- The tool's side of an automatic robot coupling; 300 a year.
- Datum: coupling face, depth measured away from the robot, x and y from the axis; mm.
- Lock ring, hardened, put in from behind: 37 outside to depth 5, then a 42 flange to depth 16. It is pulled toward the robot with 1,100 N.
- Tool plate: 62 square, face at depth 15, four M4 threads at (±25, ±8).
- Replaceable guide bushes, mouths 0.2 deep: 10 outside × 10 long at (20, −20); 8 × 8 at (−20, 20).
- Tool air arrives at (±11, ±23.5) under 7 mm rubber bushes and leaves by M5 fittings on the ±y sides.
- Hanger pins with 5 mm roots, 6 long: ±y sides, x = ±27, depth 7.5.
- ±x sides: M4 threads for a contact block at y = ±14, depth 7.5. The robot's own contacts stand on the +x side only.

The lock ring carries the whole tool, so its seat comes first. The bore is 37 mm for the top 5 mm and 42.2 mm below. The ring's flange then bears on a shoulder of about 310 mm², and 1,100 N presses it with 3.5 MPa. Pulling only seats it deeper.

The body is a 62 mm square of 7075, 15 mm thick, milled and anodised. All side holes lie at half depth, where threads and pin roots have metal above and below. The air ways are 3 mm holes that drop from the face into the M5 ports.

Screw heads sink into counterbores 4.5 mm deep, clear of the closing face. The bush seats are reamed 0.02 mm under size to grip. Under each runs a narrower hole, 7 or 6 mm, through which a technician drives out a worn bush. Both x sides have the contact-block threads, but a tool's contacts must go on the +x side: the robot's stand there, and the unequal guide bushes let the tool on one way only. The threads on the −x side are spare.

The model, in CadQuery:

```python
"""Tool half. z = 0 on the underside."""

from math import radians, tan
import cadquery as cq


def corners(x, y):
    return [(x, y), (-x, y), (-x, -y), (x, -y)]


PITCH = {2: 0.4, 2.5: 0.45, 3: 0.5, 4: 0.7, 5: 0.8, 6: 1}
CLEAR = {2: 2.4, 2.5: 2.7, 3: 3.4, 4: 4.5, 5: 5.5, 6: 6.6}
CBORE = {2.5: 5, 3: 6, 4: 8, 5: 10, 6: 10.8}
POINT = tan(radians(20))  # height of a 140 degree drill point for each mm of radius
TOOL_HALF_T = 15
COUPLING_W = 62
COUPLING_R = 1.5
RACE_SEAT_D = 37
RACE_FLANGE_D = 42
RACE_SEAT_H = 5
RACE_ROOM_D = RACE_FLANGE_D + 0.2
AIR_X = 11
AIR_Y = 23.5
AIR_D = 3
AIR_THREAD = (5, 5.5, 9)
AIR_WAYS = corners(AIR_X, AIR_Y)
GUIDE_D = 6
SMALL_GUIDE_D = 5
GUIDE_SUNK = 0.2
GUIDES = {GUIDE_D: ((20, -20), 10, 10), SMALL_GUIDE_D: ((-20, 20), 8, 8)}  # place, and the bush's diameter and length
GUIDE_SEAT_UNDER = 0.02  # the seats are reamed under size, so that warm aluminium still grips the n6 bushes
TOOL_PORT_Z, HANGER_X = TOOL_HALF_T / 2, 27
HANGER_ROOT_D = 5
HANGER_ROOT_L = 6
TOOL_SCREWS, TOOL_CBORE_H = corners(25, 8), 4.5
BLOCK_SCREW_Y = 14
TOOL_BLOCK_THREAD = (4, 5, 6.5)  # on both plain sides; a tool's contact block meets the robot's on the +x side only


def drilled(d, depth, thread=None):
    """A blind hole that ends in the drill's point; with thread = (size, depth) its mouth is tapped."""
    mouth = [(thread[0] / 2, 0), (thread[0] / 2, -thread[1]), (d / 2, -thread[1])] if thread else [(d / 2, 0)]
    profile = [(0, 0), *mouth, (d / 2, -depth), (0, -depth - d / 2 * POINT)]
    hole = cq.Workplane("XZ").polyline(profile).close().revolve(360, (0, 0, 0), (0, 1, 0)).val()
    return lambda place: hole.moved(place)


def core(size):
    return round((size - PITCH[size]) * 20) / 20


def tapped(size, thread, depth):
    return drilled(core(size), depth, (size, thread))


part = (
    cq.Workplane("XY")
    .box(COUPLING_W, COUPLING_W, TOOL_HALF_T, centered=(True, True, False))
    .edges("|Z")
    .fillet(COUPLING_R)
    .faces("<Z")
    .workplane(origin=(0, 0, 0))
    .cboreHole(RACE_SEAT_D, RACE_ROOM_D, TOOL_HALF_T - RACE_SEAT_H)
    .faces(">Z")
    .workplane(origin=(0, 0, 0))
    .pushPoints(TOOL_SCREWS)
    .cboreHole(CLEAR[4], CBORE[4], TOOL_CBORE_H)
)

# a worn bush is driven out through the hole under its seat
for d, (place, outside, length) in GUIDES.items():
    part = (
        part.faces(">Z")
        .workplane(origin=(0, 0, 0))
        .pushPoints([place])
        .cboreHole(d + 1, outside - GUIDE_SEAT_UNDER, length + GUIDE_SUNK)
    )

part = (
    part.faces(">Z")
    .workplane(origin=(0, 0, 0))
    .pushPoints(AIR_WAYS)
    .cutEach(drilled(AIR_D, TOOL_HALF_T - TOOL_PORT_Z), True)
)

for side in (">Y", "<Y"):
    part = (
        part.faces(side)
        .workplane(origin=(0, 0, TOOL_PORT_Z))
        .pushPoints([(AIR_X, 0), (-AIR_X, 0)])
        .cutEach(tapped(*AIR_THREAD), True)
        .faces(side)
        .workplane(origin=(0, 0, TOOL_PORT_Z))
        .pushPoints([(HANGER_X, 0), (-HANGER_X, 0)])
        .cutEach(drilled(HANGER_ROOT_D, HANGER_ROOT_L + 1), True)
    )

for side in (">X", "<X"):
    part = (
        part.faces(side)
        .workplane(origin=(0, 0, TOOL_PORT_Z))
        .pushPoints([(BLOCK_SCREW_Y, 0), (-BLOCK_SCREW_Y, 0)])
        .cutEach(tapped(*TOOL_BLOCK_THREAD), True)
    )

result = part
```
